Cleaners reach the left brush and the brake release of a floor robot through its side, so this cover must come off by hand, without tools, many times a month.

Datum: floor, under the middle of the wheel axle; x to the left, y ahead. A steel floor plate is overhead, its underside at 190 mm; beyond x = 254 it is cut away from y = 78 to 170. The cover meets the front cover along a line from (216, 300) to (284, 332), and the rear shell at y = 95, slanting back to y = 24 near the floor. Along that slant the rear shell has a finger recess, 17 mm deep and 56 to 108 mm up, to pull the cover off by. The cover continues the surface of both neighbours: x = 318 at the foot, 312 at the ledge above. A steel post at y = 200 has its face at x = 306, 68 to 96 mm high, to take knocks.

It carries a glued rubber contact strip, 19 mm high, with a 4 mm air tube to a switch of 20 × 34 mm overhead at (275, 148). Stay 25 mm off the floor. Wet, gritty. 2,000 a year.

Removal by hand and a steel plate overhead suggest magnets: no catch to break. On the flat plate they don't place the skirt; two pins do that near the magnets, and the hand lines up its ends by the seams. The wall turns in at the top to a 3 mm flange under the plate. Three holes in it, 15.1 mm across, take 15 × 3 mm magnets, which lie flush and touch the plate. They are spread along a curve, so the skirt resists swivelling. The switch is glued under the same flange.

Magnets would not stand a side knock, so the wall runs close to the post, which is there to back it. Alone, the post sits too high for that: the rubber strip follows the hem and lies 43 to 62 mm up at the post, whose face starts at 68. Without the pins, a knock on the strip turns the skirt about the post and pushes its top outward, where only the magnets' friction holds it. The post can't reach lower, for the air tube passes under it, and so does the brush on its way out. So the flange has two 6 mm holes between the magnets, for 5 mm pins that stand 2.5 mm down from the floor plate. The plate's designer is asked for these: 5 × 8 mm dowels, pressed 5.5 mm into its underside at (262, 209) and (243, 246). The holes for them stay blind, as a tab is welded on top beside the second. In a knock at the post, with the strip's middle at 53 mm and the flange at 188, the pins bear (68 − 53) / (188 − 68), an eighth of the knock. They push the same way as the knock, so the post bears all of it and that eighth too. The pins also place the skirt, within 0.5 mm where they stand. They are only 42 mm apart, so it can still turn by 1 / 42, and its rear edge, 130 to 200 mm behind their middle, can stand out by 3 to 5 mm until the hand lines it up. The skirt tips off the pins when its foot is pulled outward.

The skirt is injection moulded in ABS, 3 mm thick, because its double curve must match its neighbours. A slide forms the front edge. The hole for the air tube, 6 mm, lies across the pull and is drilled afterwards. The hem rises from about 32 mm at the rear to 52 mm in front.

CAD program (FreeCAD, mm):

```python
"""Left skirt. Here y runs to the rear, so what lies ahead of the axle has a negative y. It hangs on magnets, and leans on a post and two pins. Pulled off by the finger recess in the rear shell, and its switch unplugged, it bares the brush and the brake's lever."""

import math
import FreeCAD as App
import Part
from FreeCAD import Vector

COVER_WALL = 3
COVER_R = COVER_WALL / 2
SEAM = -95  # the body is widest here, and its front and rear meet in a crease
TAIL_FLARE = (289, 316, 2.55, 0.01)
BASE_FOOT, BASE_CREASE, BASE_TOP = (-507, 318, 2.62, 0.03), (-498, 316, 2.62, 0.03), (-455, 312, 2.4, 0.05)
NECK_FOOT, NECK_TOP = (-337, 308, 3.6, 0.16), (-335, 307, 3.6, 0.16)
LEDGE, BASE_HEM, SKIRT_HEM = 150, 52, 32
TURNS = (0, 4, 9, 16, 26, 38, 51, 64, 77, 90, 103, 116, 129, 142, 154, 164, 171, 176, 180)
SKIRT_MAGNETS = [(268, -190), (255, -228), (232, -265)]
MAGNET_D = 15
SKIRT_PINS, PIN_HOLE = [(262, -209), (243, -246)], 6  # 5 mm pins in the floor plate hold the skirt's top in a side knock
SKIRT_INSIDE = 200
BASE_SPLIT = ((216, -300), (284, -332))  # seam between front cover and side skirt
AIR_TUBES = (42, 26)
PLATE_Z = 190
Y, Z = Vector(0, 1, 0), Vector(0, 0, 1)


def unit(v):
    return Vector(v).normalize()


def prism(points, way):
    return Part.Face(Part.makePolygon(points + points[:1])).extrude(way)


def prism_x(x, corners, amount):
    """A prism from corners (y, z) that runs toward +x."""
    return prism([Vector(x, y, z) for y, z in corners], Vector(amount, 0, 0))


def prism_z(z, corners, amount):
    """A prism from corners (x, y) that runs toward +z."""
    return prism([Vector(x, y, z) for x, y in corners], Vector(0, 0, amount))


def cut_from(solid, *tools):
    """What is left of a body; its largest lump, if the tools free offcuts."""
    return max(solid.cut(list(tools)).Solids, key=lambda s: s.Volume)


def spot(plan, turn, level):
    """The point of a plan so many degrees round from the left crease, at the height level(y)."""
    c, s, y = math.cos(math.radians(turn)), abs(math.sin(math.radians(turn))), SEAM
    end, half, n, lean = plan
    r = (abs(c) ** n + s ** n) ** (-1 / n)
    x, y = half * r * c * (1 - lean * r * s), SEAM + (end - SEAM) * r * s
    return Vector(x, y, level(y) if callable(level) else level)


def ring(front, rear, level):
    """Points once round the body: along the back from the left crease, and home along the breast."""
    return [spot(rear, t, level) for t in TURNS] + [spot(front, t, level) for t in TURNS[-2:0:-1]]


def ring_wire(points):
    n = len(TURNS)
    edges = []
    for half in (points[:n], points[n - 1:] + points[:1]):
        curve = Part.BSplineCurve()
        curve.interpolate(Points=half, Parameters=[t / 180 for t in TURNS])
        edges.append(curve.toShape())
    return Part.Wire(edges)


def sunk(rings, wall):
    """The same rings one wall further in; the first and the last move only sideways, and past the ends."""
    out = []
    for k, points in enumerate(rings):
        row = []
        for i, p in enumerate(points):
            before, after = p - points[i - 1], points[(i + 1) % len(points)] - p
            along = before * (after.Length / before.Length) + after * (before.Length / after.Length)
            along = Y * p.x if abs(p.y - SEAM) < 1e-6 else along
            a, b = [unit(along.cross(rings[j + 1][i] - rings[j][i])) for j in (max(k - 1, 0), min(k, len(rings) - 2))]
            if 0 < k < len(rings) - 1:
                row.append(p - (a + b) * (wall / (1 + a.dot(b))))
            else:
                flat = Vector(a.x, a.y, 0)
                row.append(p - flat * (wall / flat.Length ** 2) + Z * (2 if k else -2))
        out.append(row)
    return out


def blend(before, crease, after, reach):
    """Three rings that round a crease, from so far before it to so far after."""
    rows = []
    for a, p, b in zip(before, crease, after):
        s = 1 / math.hypot(1 / reach, 3 / (a - p).Length, 3 / (b - p).Length)
        start, end = p + unit(a - p) * s, p + unit(b - p) * s
        rows.append((start, (start + p * 2 + end) * 0.25, end))
    return [list(points) for points in zip(*rows)]


def skin(rings, wall, creases):
    """The solid through the rings, smooth from one crease to the next; creases gives the reach of each one's blend. With a wall, the room inside it."""
    rings, wires, stops = sunk(rings, wall) if wall else rings, [], [0]
    for k, points in enumerate(rings):
        if k in creases:
            stops += [len(wires), len(wires) + 2]
            wires += [ring_wire(row) for row in blend(*rings[k - 1:k + 2], creases[k])]
        else:
            wires.append(ring_wire(points))
    stops.append(len(wires) - 1)
    faces = [Part.Face(wires[0]), Part.Face(wires[-1])]
    for a, b in zip(stops, stops[1:]):
        faces += Part.makeLoft(wires[a:b + 1], False, b == a + 1, False, 8).Faces
    shell = Part.makeCompound(faces)
    shell.sewShape()
    solid = Part.makeSolid(shell.Shells[0])
    if not solid.isValid():
        solid.fix(1e-7, 1e-7, 1e-7)
    return solid


def ramp(y, y0, y1):
    t = min(max((y - y0) / (y1 - y0), 0), 1)
    return t * t * (3 - 2 * t)


def base(wall=0):
    """Front cover and side skirts as one body: wall, chamfer, ledge and the neck above it."""
    ledge = lambda y: LEDGE + 30 * ramp(y, -190, -100)
    rings = [ring(BASE_FOOT, (283, 318, 2.55, 0.01), 25), ring(BASE_CREASE, TAIL_FLARE, lambda y: 114 + 21 * ramp(y, -560, -250)),
             ring(BASE_TOP, (245, 312, 2.2, 0.02), ledge), ring(NECK_FOOT, (240, 308, 2.2, 0.02), lambda y: ledge(y) + 4 * ramp(y, -300, -100)),
             ring(NECK_TOP, (238, 307, 2.2, 0.02), PLATE_Z)]
    return skin(rings, wall, creases={1: 8, 2: 16, 3: 6})


def ahead_of_split(grow):
    (x0, y0), (x1, y1) = BASE_SPLIT
    xa, xb = x0 - (x1 - x0), x1 + (x1 - x0)
    return prism_z(0, [(xa, 2 * y0 - y1 + grow), (xb, 2 * y1 - y0 + grow), (xb, -600), (xa, -600)], 300)


def air_hole(turn):
    """Where a bumper's air tube goes in through the wall, so many degrees round from the crease."""
    at = lambda t: spot(wall_plan(BASE_HEM + 10), t, BASE_HEM + 9)
    mouth, way = at(turn), unit((at(turn + 1) - at(turn - 1)).cross(Z))
    return Part.makeCylinder(6 / 2, 9, mouth - way * 2, way)


def under_skirt():
    return prism_x(150, [(-410, 0), (0, 0), (0, SKIRT_HEM - 2), (-330, BASE_HEM), (-410, BASE_HEM)], 210)


def side_skirt_form():
    side = [(-400, 25), (-22, 25), (SEAM - 0.5, 129), (SEAM - 4.5, 200), (-400, 200)]
    return cut_from(base().common(prism_x(SKIRT_INSIDE, side, 150)), ahead_of_split(1), under_skirt())


def side_skirt_room():
    """The room inside the skirt, under its flange, with a radius where the flange meets the wall."""
    z = PLATE_Z - COVER_WALL
    flange = prism_z(z, [(190, -340), (340, -340), (340, -60), (274, -60), (274, -125), (250, -205), (215, -268), (190, -275)], 10)
    room = cut_from(base(COVER_WALL), flange)
    # the flange's own edges are straight, those along the wall are curved
    edges = [e for e in room.Edges if abs(e.CenterOfMass.z - z) < 0.01
             and all(abs(v.Z - z) < 0.01 for v in e.Vertexes) and not isinstance(e.Curve, Part.Line)]
    return room.makeFillet(COVER_R, edges)


def wall_plan(z):
    t = (z - 25) / 100
    return tuple(a + (b - a) * t for a, b in zip(BASE_FOOT, BASE_CREASE))


holes = [(p, MAGNET_D + 0.1) for p in SKIRT_MAGNETS] + [(p, PIN_HOLE) for p in SKIRT_PINS]
rods = [Part.makeCylinder(d / 2, 10, Vector(x, y, PLATE_Z - 5)) for (x, y), d in holes]

result = side_skirt_form().cut(side_skirt_room()).cut(rods + [air_hole(AIR_TUBES[1])])
Part.show(result)
```
